Inside a robot's cargo door, between an outer and an inner sheet 15.9 mm apart, an upright near each side edge joins the sheets, and the one beside the lock must also bear its 8 mm bolt when somebody pulls the handle with 300 N, which leverage can double. The rails at the door's top and bottom leave 605 mm between them; from mid-height, the inner sheet (1.5 mm) has holes for M4 x 8 screws at 0, 125 and 250 mm up and down, and the bolt's axis runs level across the upright, 58.9 mm up and 7.4 mm from the inner sheet. At the other edge the lock's four 1.3 mm leads cross at the same place. Beside the lock there is 39 mm of width; 400 uprights a year.

Square 6061 bar of 15.875 mm fills the gap between the sheets as it comes, so a saw cut and one drilling jig make the whole part. At 604 mm long it leaves half a millimetre to each rail.

One 9 mm cross hole serves both edges of the door: it guides the 8 mm bolt with half a millimetre all round, or passes the four leads. The same part therefore fits left and right. The hole leaves 2.9 mm of metal toward the inner sheet and 4 mm toward the outer.

If leverage doubles the 300 N pull, 600 N over 8 x 15.9 mm is under 5 MPa. Five M4 threads, 9 mm deep, take the inner sheet's screws, and the nearest are 59 and 66 mm from the bolt. The outer face stays plain for bonding, so no screw shows on the door's outside.

The model, in CadQuery:

```python
"""Door stile. Bonded into the door; the face that takes the lining lies at x = 0."""

import cadquery as cq

BODY_W = 560
BAND_Z = 210
BAND_H = 130
DECK_Z = BAND_Z + BAND_H
DECK_T = 6.35
DECK_TOP = DECK_Z + DECK_T
POST_L = 710
ROOF_Z = DECK_TOP + POST_L
DOOR_T = 1.52
PIVOT_X = 270
PIVOT_COLLAR = 19.5
DOOR_BUSH_FLANGE = 1
DOOR_Z = DECK_TOP + PIVOT_COLLAR + DOOR_BUSH_FLANGE
DOOR_TOP = ROOF_Z - PIVOT_COLLAR - DOOR_BUSH_FLANGE - 0.5
DOOR_RAIL = (15.875, 31.75)
DOOR_CORE = BODY_W / 2 - DOOR_T - DOOR_RAIL[0]
STILE_SCREWS_Z = (-250, -125, 0, 125, 250)
STILE_HOLE = 9
LOCK_AT = (-224, 760)
PITCH = {3: 0.5, 4: 0.7, 5: 0.8, 6: 1, 8: 1.25}
BLIND_THREAD = 9


def tap(d, depth, plane, places):
    """Blind threads, with the tap drill three pitches deeper."""
    holes = cq.Workplane(plane).pushPoints(places)
    thread = holes.circle(d / 2).extrude(depth)
    tap_drill = (
        cq.Workplane(plane)
        .pushPoints(places)
        .circle((d - PITCH[d]) / 2)
        .extrude(depth + 3 * PITCH[d])
    )
    return thread.union(tap_drill)


DOOR_MIDDLE, STILE_L = (DOOR_Z + DOOR_TOP) / 2, DOOR_TOP - DOOR_Z - 2 * DOOR_RAIL[1] - 1

depth = DOOR_RAIL[0]
lock_hole = (
    cq.Workplane("XZ", origin=(0, depth / 2, 0))
    .moveTo(PIVOT_X - DOOR_CORE, LOCK_AT[1] - DOOR_MIDDLE)
    .circle(STILE_HOLE / 2)
    .extrude(depth)
)
stile = (
    cq.Workplane("XY")
    .box(depth, depth, STILE_L, centered=(False, True, True))
    .cut(lock_hole)
    .cut(tap(4, BLIND_THREAD, "YZ", [(0, z) for z in STILE_SCREWS_Z]))
)

result = stile
```
